Datum: ground under the craft's centre; y to the tail, z up; mm.

- Job: closes the rear roof of a small quadcopter's body and surrounds its power button.
- Upper shell: the opening's edge lies at z 51.2, from y 26.7 to the tail, which leans forward and stands at y 65.8 there. The cover continues the back's surface, z 56.8 at y 27 and 57.4 at the tail.
- Next roof panel: ends at y 26.4.
- Seats in the shell: x 0, z 50, at y 29.6 and y 59, with 1.9 mm holes reached from below.
- Power button: 10.2 mm across, centred at y 45.4, top at z 57.2. Pressed, its top moves 0.6 mm down and 0.4 mm along the body. Its spring tab, 1.2 mm thick, lies on the seat at y 29.6 and must be held there.
- Loads: a hand gripping the body.
- Quantity: 100,000 a year.

This is a shallow curved lid, so it moulds in ABS with a plain two-part tool, parted at the rim. The wall is 1.1 mm, and the piece is painted.

Two bosses reach down to the seats and take 1.7 mm tapping screws from below, which keeps the visible face free of heads. The front boss stops at z 51.2, 1.2 mm short of its seat. The button's tab fits in that gap, and one screw clamps tab and cover together.

The button's hole is about 11.25 mm wide, which leaves some 0.5 mm all round. The button swings on its tab, and its top shifts 0.4 mm lengthwise as it goes down, so a closer hole would rub. A 45° bevel round the hole leads the finger in.

At the front the cover starts at y 26.75, which leaves a 0.35 mm joint to the next panel.

CAD program (build123d, mm):

```python
"""Tail cover."""

import functools
import math
from bisect import bisect
from build123d import *

WALL = 1.1
DRAFT = 1.0
RIB_DRAFT = 0.6
LARGE = dict(d=1.7, length=6, pilot=1.4, depth=5.6, hole=1.9, head=3.2, well=3.6, boss=3.6)
NOSE_Y = -81
TAIL_Y = 66.8
SEAM_FRONT = 32.5
SEAM_REAR = 15.5
BACK = [  # y, height of the back, half width at the front seam, lean of the flank
    (NOSE_Y, SEAM_FRONT, 15.8, 2), (-79, 37, 16.3, 2), (-74.5, 43, 17.1, 2), (-66, 49, 18, 2), (-55, 54, 18.5, 1.5), (-44, 57.1, 18.7, 1.5),
    (-28, 59.3, 18.7, 1.5), (-12, 58.8, 18.5, 2), (5, 57.5, 18.1, 2.5), (27, 56.8, 18, 3.3), (46, 57.2, 17.9, 3.7), (TAIL_Y, 57.4, 17.8, 4)]
BACK_STATIONS = [-82.5, -81, -79.5, -77.5, -75, -72, -68.5, -64.5, -60, -55, -49, -42, -35, -28, -20, -12, -4, 4, 12, 20, 28, 36, 43, 49, 54, 58.5]
CROWN, BACK_EDGE, NOSE_BOW, NOSE_CORNER, TAIL_CORNER, TAIL_EDGE = 1.4, 3.6, 1.5, 4.6, 5, 2.6
GRILLE_EDGE = [(-55.3, 50.3), (-33, 49), (-13, 48.8), (-10.5, 52), (26.5, 52.3)]  # y, z
TAIL_COVER_Z = 51.2
ROW_PITCH = 2.25
FIRST_ROW = -53.1
COVER_SCREWS = [FIRST_ROW + 4 * ROW_PITCH, FIRST_ROW + 32 * ROW_PITCH, 29.6, 59]  # y
SEAT_Z = 50
BUTTON_Y, BUTTON_D, BUTTON_HOLE, BUTTON_TOP = 45.4, 10.2, 11.3, 57.2
BUTTON_TAB = 1.2


def tan(degrees):
    return math.tan(math.radians(degrees))


def faired(rows, column):
    """A smooth function through one column of the rows that never overshoots, and runs on straight past the ends."""
    s, v = [r[0] for r in rows], [r[column] for r in rows]
    rate = [(v[k + 1] - v[k]) / (s[k + 1] - s[k]) for k in range(len(s) - 1)]
    slope = [rate[0], *(2 * p * q / (p + q) if p * q > 0 else 0 for p, q in zip(rate, rate[1:])), rate[-1]]

    def value(at):
        if not s[0] < at < s[-1]:
            k = 0 if at <= s[0] else -1
            return v[k] + slope[k] * (at - s[k])
        k = bisect(s, at) - 1
        h = s[k + 1] - s[k]
        t = (at - s[k]) / h
        return (1 + 2 * t) * (1 - t) ** 2 * v[k] + t * (1 - t) ** 2 * h * slope[k] + t * t * (3 - 2 * t) * v[k + 1] + t * t * (t - 1) * h * slope[k + 1]
    return value


def inside(curve, at, inset):
    """The curve that runs one wall below the given one."""
    return (min if inset >= 0 else max)(curve(at + inset * math.sin(a)) - inset * math.cos(a) for a in (math.radians(k) for k in range(-90, 91, 3)))


def outline(*runs):
    """A closed wire: two points are a line, more a Bezier curve."""
    return Wire([Edge.make_line(*r) if len(r) == 2 else Edge.make_bezier(*r) for r in runs])


def across(points):
    return [(-x, y, z) for x, y, z in reversed(points)]


@functools.cache
def back(inset=0.0):
    """Nose, back and flanks, running on below the seam."""
    top, half, lean = (faired(BACK, k) for k in (1, 2, 3))
    stations = [(y, 0) for y in BACK_STATIONS]
    stations += [(TAIL_Y - TAIL_CORNER + (TAIL_CORNER - inset) * math.sin(a), 1 - math.cos(a)) for a in map(math.radians, (0, 22, 42, 60, 78))]
    wires = []
    for y, closed in stations:
        height = lambda behind: inside(top, y - behind, inset) - closed ** 1.5 * (TAIL_EDGE - inset)
        full = math.tanh(max(top(y) - SEAM_FRONT - 4, 0) / 9)
        flank = lambda z: inside(half, y, inset) - closed * (TAIL_CORNER - inset) - tan(lean(y)) * (z - SEAM_FRONT)
        point = lambda x, z: (x, y - tan(1.5) * (z - SEAM_REAR) * min(max((y - 20) / 30, 0), 1), z)
        ridge, eaves, side, base = height(0), height(NOSE_BOW) - CROWN * full, height(NOSE_CORNER - inset) - (CROWN + BACK_EDGE - inset) * full, 8 - inset
        x = flank(eaves) - BACK_EDGE + inset
        knee = eaves - 2 * (ridge - eaves) * (BACK_EDGE - inset) / x
        corner = [point(flank(side), side), point(flank(knee), knee), point(x, eaves)]
        wall = [point(flank(base), base), corner[0]]
        wires.append(outline(wall, corner, [corner[2], point(0, 2 * ridge - eaves), point(-x, eaves)], across(corner), across(wall), [across(wall)[1], wall[0]]))
    return Solid.make_loft(wires)


def side_view(points, reach=60):
    """A bar across the body, of this outline in y and z."""
    return Solid.extrude(Face(Wire.make_polygon([(-reach, y, z) for y, z in points])), (2 * reach, 0, 0))


def stud(at, d, z0, z1, draft=RIB_DRAFT):
    """A round boss or core pin, d across at z0, drafted toward z1."""
    h, plane = abs(z1 - z0), Plane((*at, z0), (1, 0, 0), (0, 0, z1 - z0))
    return Solid.make_cone(d / 2, d / 2 - h * tan(draft), h, plane) if draft else Solid.make_cylinder(d / 2, h, plane)


def tail_zone():
    y, z = GRILLE_EDGE[-1][0] + 0.25, TAIL_COVER_Z + 0.05
    return side_view([(y, 70), (y, z), (80, z), (80, 70)])


@functools.cache
def make_tail_cover():
    """The back behind the next roof panel; a piece of its own, since the body's flanks narrow below it and no core would draw past them"""
    bosses = [((0, COVER_SCREWS[2]), SEAT_Z + BUTTON_TAB), ((0, COVER_SCREWS[3]), SEAT_Z)]
    with BuildPart() as cover:
        add(back())
        add(tail_zone(), mode=Mode.INTERSECT)
        add(back(WALL), mode=Mode.SUBTRACT)
        add([stud(at, LARGE["boss"], BUTTON_TOP - 0.8, z) for at, z in bosses])
        add([stud(at, LARGE["pilot"], z, SEAT_Z + LARGE["depth"]) for at, z in bosses], mode=Mode.SUBTRACT)
        add([stud((0, BUTTON_Y), BUTTON_HOLE, 58, 54, DRAFT), stud((0, BUTTON_Y), BUTTON_D + 2.4, BUTTON_TOP + 0.3, BUTTON_TOP - 0.8, 45)], mode=Mode.SUBTRACT)
    return cover.part


result = make_tail_cover()
```
